The steel pedestal of an indoor training arm has a service window, through which a fitter reaches a rotary oil union and an encoder, and it needs a removable cover. The window is 300 mm wide and 340 mm high with 60 mm corner radii, in a flat, upright wall 504 mm wide; from the window's centre, tapped M6 holes lie at (±165, ±185) mm. The cover carries no load beyond handling, one person should be able to lift it away with one hand, and one is needed a year.

A flat cover is enough, because nothing presses on it. I laser-cut it from 3 mm 5052 sheet, which needs no tooling, and paint it. At 360 × 400 mm it weighs about 1.2 kg, where steel of that thickness would weigh 3.4 kg, so one hand can hold it while the other turns the screws.

The plate laps the window by 30 mm on every side. The screw holes fall in the middle of that lap, 15 mm from the plate's edges. They are 6.6 mm wide, so the cover drops on without fitting. The outer corners have a 15 mm radius, which leaves no sharp point at hand height.

The part in CadQuery (millimetres):

```python
"""Hatch."""

import cadquery as cq

CLEARANCE = {3: 3.4, 4: 4.5, 5: 5.5, 6: 6.6, 8: 9, 10: 11, 12: 13.5, 16: 17.5, 20: 22, 30: 33}
HATCH = (360, 400, 3)
HATCH_LAP = 30


def grid(x, y, z=0, centre=(0, 0)):
    """The four corners of a pattern x by y."""
    return [(centre[0] + i * x / 2, centre[1] + j * y / 2, z) for i, j in ((1, 1), (-1, 1), (-1, -1), (1, -1))]


HATCH_SCREWS = grid(HATCH[0] - HATCH_LAP, HATCH[1] - HATCH_LAP)


def make_hatch():
    return (
        cq.Workplane("XY")
        .box(*HATCH, centered=(True, True, False))
        .edges("|Z")
        .fillet(15)
        .faces(">Z")
        .workplane(origin=(0, 0, HATCH[2]))
        .pushPoints(HATCH_SCREWS)
        .hole(CLEARANCE[6])
    )


result = make_hatch()
```
